The lithium cell of a toy aircraft sits in a box that opens downward, and this part closes it so that only a screwdriver gets the cell out. Taking the box's underside and centre as datum, rear toward +y, the opening is 19.7 x 26.3 mm, the walls 1.05 mm thick and narrowing by 0.55° upward, the roof's inside 9.35 mm up. Sprung bars, 1.9 mm high with 4.4 mm wide slots above, lie at mid-front, mid-rear and on both sides at y = -3. Two 1.4 mm thread-forming screws come down at (±7.3, 11.4) from a face 8.05 mm up and end 3.1 mm up. The cell, 17 x 21 x 7.5 mm, is centred at y = -1.3 and taped to this part. It must not slide in a 1 m drop. Main walls need 0.9 mm; moulds open straight. 200,000 a year.

Closing, locating the cell and taking the screws can all be done by one ABS moulding that pulls straight.

- **Plate:** 19.6 x 26.2 x 1.05 mm, flush in the opening with 0.05 mm a side.
- **Tabs:** four, 5.6 mm wide and 1.2 mm thick, rise to the roof at 9.35 mm and stop the plate being pushed in. Those at the front and sides stand 0.1 mm from the cell, so it can't slide that way. The rear tab leaves 2.7 mm for the leads. Toward the rear only the tape holds the cell; should it give, the screw bosses stop the cell's end after 0.55 mm. A 1 m drop onto the tail must therefore prove the tape before this part is released.
- **Barbs:** each reaches 0.5 mm over a bar, with 0.15 mm of play above it. The slope on top spreads the bar as the box goes on.
- **Bosses:** two, 3.3 mm across at the root and 8.05 mm high, meet the screw faces. Each screw has 4.95 mm in the boss, and the hole goes on 1.75 mm past its point.

The part in CadQuery (millimetres):

```python
"""Battery cover."""

import math
import cadquery as cq

WALL = 1.05  # ABS needs 0.9 to fill, and draft takes the rest
SCREW_D = 1.4
PILOT_D = 1.1
BOSS_D = 3.2
WELL_FLOOR = WALL
BOX_W = 21.8
BOX_L = 28.4
BOX_H = 10.4
BOX_WALL = WALL
BOX_DRAFT = 0.55
SIDE_LATCH_Y = -3
LATCHES = [cq.Location((x, y, 0), (0, 0, 1), turn) for x, y, turn in  # x points outward
           ((0, -BOX_L / 2, -90), (0, BOX_L / 2, 90), (BOX_W / 2, SIDE_LATCH_Y, 0), (-BOX_W / 2, SIDE_LATCH_Y, 180))]
LATCH_W = 4.4
LATCH_BAR = 1.9
BARB_H, BARB_OUT, BARB_PLAY, TAB_W, TAB_T, COVER_PLAY = 2.4, 0.5, 0.15, 5.6, 1.2, 0.05
BOX_SCREWS, WELL_DEPTH = [(-7.3, 11.4), (7.3, 11.4)], 1.3


def turned(points):
    """A profile of (radius, height) turned about z."""
    return cq.Workplane("XZ").polyline(points).close().revolve(360, (0, 0), (0, 1))


def pin(d, z0, z1, draft=0.6):
    """A round boss or core pin, d across at z0, that narrows toward z1."""
    return turned([(0, z0), (d / 2, z0), (d / 2 - abs(z1 - z0) * math.tan(math.radians(draft)), z1), (0, z1)])


def pilot(mouth, floor):
    """The cored hole for a screw, with its lead-in."""
    way, r = math.copysign(1, floor - mouth), PILOT_D / 2
    return turned([(0, mouth), (SCREW_D / 2, mouth), (r + 0.02, mouth + 0.3 * way), (r + 0.02 - abs(floor - mouth) / 100, floor), (0, floor)])


def across(points, width):
    """A profile of (x, z), drawn out along y."""
    return cq.Workplane("XZ").polyline(points).close().extrude(width / 2, both=True)


def make_battery_cover():
    inset = BOX_WALL + COVER_PLAY
    x, y, catch = BOX_W / 2 - inset, BOX_L / 2 - inset, LATCH_BAR + BARB_PLAY
    boss_top = BOX_H - WELL_DEPTH - WELL_FLOOR
    tab = (
        cq.Workplane("XY", origin=(-inset - TAB_T / 2, 0, BOX_WALL))
        .rect(TAB_T, TAB_W)
        .extrude(BOX_H - 2 * BOX_WALL, taper=BOX_DRAFT)
        .faces(">Z").edges(">X").chamfer(0.3)
    )
    barb = across([(-inset - 0.3, catch), (BARB_OUT - BOX_WALL, catch), (BARB_OUT - BOX_WALL, catch + 0.8), (-inset - 0.3, catch + BARB_H + 0.7)], LATCH_W - 0.3)

    cover = cq.Workplane("XY").rect(2 * x, 2 * y).extrude(BOX_WALL).edges("|Z").fillet(0.4)
    for latch in LATCHES:  # tabs, which stop against the box's roof, and their barbs
        cover = cover.union(cq.Workplane(obj=tab.val().moved(latch)))
        cover = cover.union(cq.Workplane(obj=barb.val().moved(latch)))
    for sx, sy in BOX_SCREWS:
        cover = cover.union(pin(BOSS_D + 0.1, BOX_WALL, boss_top).translate((sx, sy, 0)))
        cover = cover.cut(pilot(boss_top, BOX_WALL + 0.3).translate((sx, sy, 0)))
    return cover


result = make_battery_cover()
```
